Two fingers of a robot hand are bent at the knuckle by screws in the palm. On each screw runs a nut that pulls a short rod.

Measured from the screw's free end, z toward the finger:
- Screw: 3 mm, hardened, 1 mm lead. Its bearing housing ends at z −10.8.
- Guide: an 8 mm bore, with a slot 2.6 mm wide through both walls, along the stroke.
- Rod: hangs on a ball 4 mm wide, bonded on a 2.5 mm cross pin, 16 mm long. The rod's eye has a radius of 3.4 mm. The pin's axis travels from z 11.1 (finger straight) to z 3.9 (bent).
- Load: 225 N from the motor. A push on the fingertip brings 300 N with the finger straight and 750 N with it fully bent.
- The nut must not rotate.

400 are needed a year. The drive is greased and works indoors.

Stroke and room fix the length. With the pin's axis 14.4 mm above the foot, the bent finger brings the foot to 0.3 mm above the bearing housing. With the finger straight, 3.3 mm of screw remains inside. That is only about three turns, but the load there is 300 N; the 750 N come at full bend, with 10.5 mm engaged.

I turn the nut from phosphor bronze to 7.96 mm for the 8 mm bore and tap it from the foot. The other end has a slot 4.1 mm wide for the ball, deep enough to clear the rod's eye. The prongs are 1.9 mm thick, and at 750 N the pin presses on them with 750 / (2 × 2.5 × 1.9) = 79 MPa.

Nothing on the nut itself stops it from turning. The long cross pin does that, with its ends in the slots of the guide, so the nut stays a plain round part.

The part in build123d (millimetres):

```python
"""Base nut. Here z = 0 is the nut's foot, not the screw's free end; z runs toward the finger, and the cross pin lies along x."""

import cmath
import math
from collections import namedtuple
from types import SimpleNamespace as Sizes
from build123d import *

def polar(radius, degrees):
    return cmath.rect(radius, math.radians(degrees))


def meet(p, r, q, s, near):
    """The place at r from p and s from q that lies nearest to near."""
    span = abs(q - p)
    run = (r * r - s * s + span * span) / (2 * span)
    rise = math.sqrt(r * r - run * run)
    return min((p + (q - p) / span * complex(run, side * rise) for side in (1, -1)), key=lambda w: abs(w - near))


PLAY = 0.1
RUN = 0.04
LEAD_IN = 0.2
PIN, STOUT_PIN, AXLE, SHAFT = 2, 2.5, 3, 4  # light and heavily loaded link pins, joint pins, fold and swivel shafts
BOND = 0.02
SEAT = {d: d + BOND for d in (PIN, STOUT_PIN, AXLE, SHAFT)}
EYE = {PIN: 1.8, STOUT_PIN: 2.05, AXLE: 2.2, SHAFT: 2.9}  # a link's radius round each pin
COARSE = {1.6: 0.35, 2: 0.4, 2.5: 0.45, 3: 0.5, 4: 0.7}
CLEAR = {1.6: 1.8, 2: 2.2, 2.5: 2.7, 3: 3.4}
SUNK_HEAD = {1.6: 3.6, 2: 4.48, 2.5: 5.6}  # the full cones of ISO 7046 and ISO 10642
PRELOAD = 0.02
THRUST_BEARING = Sizes(bore=3, d=6, high=3.5, washer=1, springs=2, thick=0.3, cone=0.15, gap=0.1)
LARGE_THRUST_BEARING = Sizes(bore=3, d=8, high=3.5, washer=1, springs=1, thick=0.5, cone=0.2, gap=0.15)
for bearing in (THRUST_BEARING, LARGE_THRUST_BEARING):
    bearing.stack = bearing.high + bearing.springs * bearing.thick + bearing.cone - PRELOAD
BALL_JOINT = Sizes(seat=5, play=0.03, bore=2.56, wide=4, neck=3.2, eye=3.4, lip=0.5)
LINK_THICK = 2
MODULE = 0.4
GEAR_WIDE = 2.5
GEAR_GAP = 0.4
SCREW = Sizes(d=3, shank=2.95, under=0.1, collar=4, plain=5.8, long=17, foot=GEAR_GAP + GEAR_WIDE + 0.2)
THRUST_PIN = Sizes(d=AXLE, flat=0.5)  # under a digit's screw, whose ground sole runs on its flat in opening; flat: from its axis
STOUT_THRUST_PIN = Sizes(d=SHAFT, flat=1)  # the thumb's spans a wider collar, and its screw doesn't give way to a knock on the nail
NUT = Sizes(pin=14.4, finger=5, palm=8, thread=(11.8, 13))
FINGER_MOTOR = Sizes(d=10, can=10, long=32, head=12.8, shaft=2, out=2.9, boss=0, circle=0, screws=(), rpm=13000, ratio=36, stages=2, torque=0.92, volts=12, amps=0.11, boost=2)
THUMB_MOTOR = Sizes(d=12, can=12, long=35.5, head=13.5, shaft=2, out=2.9, boss=0, circle=0, screws=(), rpm=12000, ratio=21, stages=2, torque=1.8, volts=24, amps=0.1, boost=2)
DATUM = 8.5
GROMMET = Sizes(d=3, long=4, bore=1.2, mouth=1.8, waist=(0.4, 3.6), slit=0.3, off=0.05, seat=6.5)
FINGER = Sizes(
    length=(45, 32, 30.5), span=(56, 76, 80), rest=(0, 0), motor=FINGER_MOTOR, bearing=THRUST_BEARING, motor_y=3.6, teeth=21, lead=1, sole=1, sides=(1,), keeper=THRUST_PIN, keeper_y=-4.2, groove=159,
    lever=polar(6, 147), lever_pin=AXLE, push_rod=12, anchor_r=8.3, side_link=47, lug=polar(5, 42), tip_lever_r=4.7, coupler=32,
    half=5.6, collar=(17, -10.4, 10.4, 5), collar_top=13, barrel=(15, -9.4, 9.4, 6, 5), slope=29, hub=3.5, lug_r=2,
    collar2=(17, -9, 9, 5), floor2=5.6, hood2=(7.3, -1), sleeve2=(6.5, 23.6), barrel2=(15, -7.6, 8, 6), bore2=11, half2=4.5, crown=4.3,
    tip_r=8.25, tip_y=-0.5, floor3=4.6, hood3=(4.6, -1), cap=(6.5, 27), nail_y=4, core=(11, -5, 22.5))
THUMB = Sizes(
    length=(48.5, 38, 35), span=(56, 56, 81), rest=(-15, -36), motor=THUMB_MOTOR, bearing=LARGE_THRUST_BEARING, motor_y=4, teeth=26, lead=0.5, sole=2.4, sides=(1, -1), keeper=STOUT_THRUST_PIN, keeper_y=-6.4, groove=55,
    lever=polar(7, 170), lever_pin=SHAFT, push_rod=15.5, anchor_r=7.3, side_link=50.3, lug=polar(6.3, 37), tip_lever_r=4.5, coupler=36.5,
    half=7.7, collar=(22, -13, 12.5, 6), collar_top=33, barrel=(15.4, -13, 12.5, 5), slope=33, hub=4.5, lug_r=2.3,
    collar2=(22, -10.5, 10.5, 4.5, 6), floor2=7.6, hood2=None, sleeve2=(11.5, 30.5), barrel2=(20, -9.5, 9.5, 8), bore2=13, half2=5.6, crown=6,
    tip_r=9.25, tip_y=0, floor3=6.3, hood3=(6.3, 2.2), cap=(8.5, 33.5), nail_y=0, core=(12, -5.5, 28))
FINGER.spring = Sizes(d=8.4, wire=0.7, coils=6, free=20.5, set=9.5, square_at=9)
THUMB.spring = Sizes(d=10, wire=0.9, coils=6, free=28, set=14.2, square_at=20)
for digit in (FINGER, THUMB):
    digit.screw_y = digit.motor_y - MODULE * digit.teeth
    digit.keeper_at = complex(digit.keeper_y, DATUM - SCREW.foot - digit.keeper.flat)
    digit.groove_at = digit.motor_y * 1j + polar(digit.motor.d / 2 - PLAY, digit.groove)
    digit.grommet_at = digit.motor_y * 1j + polar((digit.motor.d + GROMMET.d) / 2 + GROMMET.off, digit.groove)
    open_lever = digit.length[0] * 1j + digit.lever * polar(1, digit.rest[0])
    digit.anchor = meet(0, digit.anchor_r, open_lever, digit.side_link, digit.anchor_r)
    open_lug = digit.lug * polar(1, -digit.rest[0]) - digit.length[1] * 1j
    digit.tip_lever = meet(0, digit.tip_lever_r, open_lug, digit.coupler, -digit.tip_lever_r) * polar(1, -digit.rest[1])
Drilling = namedtuple("Drilling", "kind at way d deep pitch", defaults=[None])
X = Vector(1, 0, 0)
Z = Vector(0, 0, 1)


def xy(place, z=0):
    return Vector(place.real, place.imag, z)


def outline(*discs):
    """A face bounded by a belt round the discs."""
    discs = [(complex(c), r) for c, r in discs]
    runs = []
    for (a, ra), (b, rb) in zip(discs, discs[1:] + discs[:1]):
        out = (b - a) / abs(b - a) * cmath.rect(1, -math.acos(round((ra - rb) / abs(b - a), 12)))
        runs.append((a + ra * out, b + rb * out))
    edges = []
    for (centre, r), (_, start), (end, onward) in zip(discs, runs[-1:] + runs, runs):
        if r and abs(end - start) > 1e-6:
            sweep = cmath.phase((end - centre) / (start - centre)) % math.copysign(math.tau, r)
            edges.append(Edge.make_three_point_arc(xy(start), xy(centre + (start - centre) * cmath.rect(1, sweep / 2)), xy(end)))
        if abs(onward - end) > 1e-6:
            edges.append(Edge.make_line(xy(end), xy(onward)))
    return Face(Wire(edges))


def polygon(*corners):
    return outline(*((c, 0) for c in corners))


def oblong(u0, u1, v0, v1, r=0, r_top=None):
    top = r if r_top is None else r_top
    discs = [(complex(u0 + r, v0 + r), r), (complex(u1 - r, v0 + r), r), (complex(u1 - top, v1 - top), top), (complex(u0 + top, v1 - top), top)]
    return outline(*(d for k, d in enumerate(discs) if abs(d[0] - discs[k - 1][0]) > 1e-6))


def along_z(face, start, end, mode=Mode.ADD):
    extrude(Plane.XY.offset(start) * face, end - start, dir=Z, mode=mode)


def turned(*corners, mode=Mode.ADD):
    """Revolves the corners (diameter, z) about Z."""
    corners = [complex(d / 2, z) for d, z in corners]
    revolve(Plane.XZ * polygon(*(c for k, c in enumerate(corners) if abs(c - corners[k - 1]) > 1e-6)), Axis.Z, mode=mode)


def pitch_of(hole):
    return hole.pitch or COARSE[hole.d]


def drill(holes):
    """Cuts drilled, countersunk, tapped, reamed, flat-bottomed and milled holes."""
    point = math.tan(math.radians(20)) / 2
    for hole in holes:
        d, deep = hole.d, hole.deep
        if hole.kind == "sink":
            steps = [(SUNK_HEAD[d] + 2, -1), (SUNK_HEAD[d], 0), (CLEAR[d], (SUNK_HEAD[d] - CLEAR[d]) / 2), (CLEAR[d], deep), (0, deep)]
        elif hole.kind == "tap":
            core, end = d - pitch_of(hole), deep + 2 * pitch_of(hole)
            steps = [(d, -0.5), (d, deep), (core, deep), (core, end), (0, end + core * point)]
        elif hole.kind == "ream":
            steps = [(d + 2 * LEAD_IN, -0.5), (d + 2 * LEAD_IN, 0), (d, LEAD_IN), (d, deep + 0.5), (0, deep + 0.5 + d * point)]
        elif hole.kind == "seat":
            steps = [(d + 2 * LEAD_IN, -0.5), (d + 2 * LEAD_IN, 0), (d, LEAD_IN), (d, deep), (0, deep)]
        else:
            steps = [(d, -0.5), (d, deep), (0, deep + d * point * (hole.kind == "drill"))]
        profile = Plane.XZ * polygon(complex(0, steps[0][1]), *(complex(size / 2, z) for size, z in steps))
        cutter = Solid.revolve(profile, 360, Axis.Z)
        add(Plane(hole.at, z_dir=hole.way).location * cutter, mode=Mode.SUBTRACT)


def nut_profile(d, head):
    d, top = d - RUN, NUT.pin + head
    return [(0, 0), (d - 0.6, 0), (d, 0.3), (d, top - 0.3), (d - 0.6, top), (0, top)]


def nut_holes(d, lead):
    return [Drilling("tap", Vector(0, 0, 0), Z, SCREW.d, NUT.thread[d == NUT.palm], lead), Drilling("ream", Vector(d / 2, 0, NUT.pin), -X, SEAT[STOUT_PIN if d == NUT.palm else PIN], d)]


NUTS = {"finger": (NUT.finger, 2.1, LINK_THICK, EYE[PIN], FINGER.lead), "thumb": (NUT.finger, 2.1, LINK_THICK, EYE[PIN], THUMB.lead), "base": (NUT.palm, 2.6, BALL_JOINT.wide, BALL_JOINT.eye, FINGER.lead)}


def nut(d, head, slot, eye, lead, drilled):
    with BuildPart() as body:
        turned(*nut_profile(d, head))
        along_z(oblong(-(slot + PLAY) / 2, (slot + PLAY) / 2, -d, d), NUT.pin - eye - 0.3, NUT.pin + head, Mode.SUBTRACT)
        if drilled:
            drill(nut_holes(d, lead))
    return body.part


drilled = True

result = nut(*NUTS["base"], drilled)
```
